This plate closes a soccer robot 220 mm across at most and carries its electronics. A hand may lean on it with 100 N. We build four a year. From the robot's centre, y forward:

- It rests on two blocks, 64 × 10 mm, under M4 rods at (±25, −67.5) and (±25, 39.5).
- Four distance sensors hang beneath, facing outward: rear 39 mm out, left and right 23.5, front 65. Each pokes up an ear 7.5 wide and 1.5 thick, with a 3.2 mm hole. A 2 × 5 mm pin through it must end flush with the top. A foam pad pushes the sensor down.
- Controller on M3 standoffs, 74 × 58 apart about (40, 12), screwed from below with flush heads.
- Later boards, M3: 58 × 76 about (−51, −13); 71 × 30 about (0, −76) and (0, 72).
- Toggle switch, M6 bush 9 mm long, at (72, 62).
- Motor leads and ribbons pass up through it.

The switch's bush must pass the plate and still take washer and nut, and a flush pin needs depth. A 4 mm acrylic sheet, 210 mm across, gives both. It is routed in two set-ups: holes and countersinks from below, then turned over for the rest.

Each ear rises through a slot 9 × 1.6 mm. With the sensor lifted, its pin slides in along a groove 3.4 wide and 1.4 deep. Released, the pin drops into a seat 2.1 wide and 2 deep, where it lies flush and cannot slide out.

Seven windows pass leads and ribbons and save weight. Two of them leave a strip only 11 mm wide at the left sensor, so its groove is short and keeps 3 mm of that strip whole. This is where a leaning hand stresses the plate most, and it needs a load test.

The 7.2 mm countersinks sink a 6.72 mm M3 head 0.24 mm below the face. The window beside the one at (−35.5, 57) ends at y = 51, which leaves 2.4 mm between them. Ending at 53, it would leave 0.4 mm, an edge that can chip in routing or crack under the head.

The model, in build123d:

```python
"""Top deck."""

from math import cos, radians, sin
from build123d import *

DECK_D = 210
DECK_T = 4
CORNER_R = 2
WINDOWS = [(-73, -44, -28, 20), (-17, -44, -10, 16), (18, -49, 61, -24), (-82, 44, -24, 51), (-30, 70, 30, 81), (57, 44, 71, 51)]
HOOK_WINDOW = [(12, 33), (12, -7), (17, -7), (17, 12), (34, 12), (34, -7), (71, -7), (71, 33)]
SPARE_PATTERNS = [((-51, -13), (58, 76)), ((0, -76), (71, 30)), ((0, 72), (71, 30))]
M3_HOLE = 3.4
M3_SINK = 7.2
M4_HOLE = 4.5
BLOCK_T = 10
SCREW_PITCH = 50
CLAMP_R = 72.5  # outer face of the rear block, from the centre
FRONT_Y = 44.5  # front face of the front block
BEARINGS = {"rear": -90, "right": 30, "left": 150}
EAR_SLOT_L, EAR_SLOT_W, GROOVE_W, GROOVE_DEPTH = 9, 1.6, 3.4, 1.4
HANGER_D, HANGER_L, PIN_SEAT_W = 2, 5, 2.1
RANGERS = [(-90, 39, 25, 44), (0, 23.5, 16, 35), (90, 65, 56, 71),
           (180, 23.5, 22, 29)]  # this groove leaves 3 mm of its strip whole, which then bears 100 N on the ear at 41 MPa
SWITCH_AT, SWITCH_HOLE = (72, 62), 6.2
BOARD_AT = (40, 12)
BOARD_PITCH = (74, 58)
UP = (Align.CENTER, Align.CENTER, Align.MIN)


def polar(r, angle, about=(0, 0)):
    return about[0] + r * cos(radians(angle)), about[1] + r * sin(radians(angle))


def grid(centre, pitch):
    return [(centre[0] + i * pitch[0] / 2, centre[1] + j * pitch[1] / 2) for j in (-1, 1) for i in (-1, 1)]


def screw_pair(bearing, face):
    return [polar(s * SCREW_PITCH / 2, bearing + 90, polar(face - BLOCK_T / 2, bearing)) for s in (-1, 1)]


RODS = screw_pair(BEARINGS["rear"], CLAMP_R) + screw_pair(90, FRONT_Y)
STANDOFFS = grid(BOARD_AT, BOARD_PITCH)
UPPER_HOLES = STANDOFFS + [p for pattern in SPARE_PATTERNS for p in grid(*pattern)]


def top_deck_windows():
    with BuildSketch() as windows:
        Polygon(*HOOK_WINDOW, align=None)
        fillet(windows.vertices(), CORNER_R)
        for x0, y0, x1, y1 in WINDOWS:
            with Locations((x0, y0)):
                RectangleRounded(x1 - x0, y1 - y0, CORNER_R, align=Align.MIN)
    return windows.sketch


def ear_slots():
    with BuildSketch() as slots:
        for bearing, ear, _, _ in RANGERS:
            with Locations(polar(ear, bearing)):
                SlotOverall(EAR_SLOT_L, EAR_SLOT_W, rotation=bearing + 90)
    return slots.sketch


def pin_grooves():
    with BuildSketch() as grooves:
        for bearing, _, near, far in RANGERS:
            with Locations(polar((near + far) / 2, bearing)):
                SlotCenterToCenter(far - near, GROOVE_W, rotation=bearing)
    return grooves.sketch


def pin_seats():
    with BuildSketch() as seats:
        for bearing, ear, _, _ in RANGERS:
            with Locations(polar(ear, bearing)):
                SlotOverall(HANGER_L + HANGER_D, PIN_SEAT_W, rotation=bearing)
    return seats.sketch


windows, slots, grooves, seats = top_deck_windows(), ear_slots(), pin_grooves(), pin_seats()
with BuildPart() as deck:
    Cylinder(DECK_D / 2, DECK_T, align=UP)
    extrude(windows, DECK_T, mode=Mode.SUBTRACT)
    extrude(slots, DECK_T, mode=Mode.SUBTRACT)
    extrude(Pos(0, 0, DECK_T) * grooves, -GROOVE_DEPTH, mode=Mode.SUBTRACT)
    extrude(Pos(0, 0, DECK_T) * seats, -HANGER_D, mode=Mode.SUBTRACT)
    with Locations(*RODS):
        Hole(M4_HOLE / 2)
    with Locations(SWITCH_AT):
        Hole(SWITCH_HOLE / 2)
    with Locations(*[Pos(x, y) * Rot(180, 0, 0) for x, y in UPPER_HOLES]):
        CounterSinkHole(M3_HOLE / 2, M3_SINK / 2, counter_sink_angle=90)

result = deck.part
```
